Eight of these tighten an air cylinder's tie rods and also give the customer a thread for a mounting bracket. Depths count from the cylinder's mounting face, above which nothing may stand. The seat is a 14.5 mm counterbore, 5.8 mm deep, followed by an 11 mm hole to at least 23 mm. A 5/16-24 tie rod comes from inside and ends 12.3 mm below the face; the bracket's 5/16-24 screw comes from outside. Tightening is by hand at 7 N m and pulls 4.4 kN. Production takes 40,000 a year.

At 40,000 a year, cold forming in C10C makes head, shank and key socket with little waste; the nut is then pierced, tapped and nickel plated.

The 14 mm head is 5.5 mm thick and so lies 0.3 mm below the mounting face. It bears on the ring outside the 11 mm hole: 4,410/59 = 75 MPa. An 8 mm hexagon socket, 3.5 mm deep, takes a 5/16 in key, as there is no room for a spanner outside the head.

The nut is 22 mm long and threaded right through. The tie rod fills the inner 10 mm, and 8.5 mm below the socket is left for the bracket's screw. The 10.8 mm shank fits its hole, and outside the thread it still has 42 mm² to carry the pull, at 105 MPa.

The part in build123d (millimetres):

```python
"""Sleeve nut. Threaded right through: the tie rod takes the inner half, a mounting bracket the outer.

The head's outer face is z = 0, 0.3 mm below the mounting face; Z points into the cylinder.
"""

from build123d import *

LEAD = 0.5  # lead-in chamfer
TIE_THREAD = 7.94
NUT_L, NUT_D = 22, 10.8
NUT_HEAD_L, NUT_HEAD_D = 5.5, 14
NUT_SOCKET, NUT_SOCKET_L = 8, 3.5  # for a 5/16 in key
UP = (Align.CENTER, Align.CENTER, Align.MIN)


def rim(part, d, z):
    """The round edge about Z of that diameter, at that height."""
    circles = part.edges().filter_by(GeomType.CIRCLE)
    return [e for e in circles if abs(2 * e.radius - d) < 1e-3 and (e.arc_center - Vector(0, 0, z)).length < 1e-3]


with BuildPart() as part:
    Cylinder(NUT_D / 2, NUT_L, align=UP)
    Cylinder(NUT_HEAD_D / 2, NUT_HEAD_L, align=UP)
    chamfer(rim(part, NUT_HEAD_D, 0) + rim(part, NUT_D, NUT_L), LEAD)
    with BuildSketch():
        RegularPolygon(NUT_SOCKET / 2, 6, major_radius=False)
    extrude(amount=NUT_SOCKET_L, mode=Mode.SUBTRACT)
    Hole(TIE_THREAD / 2)

result = part.part
```
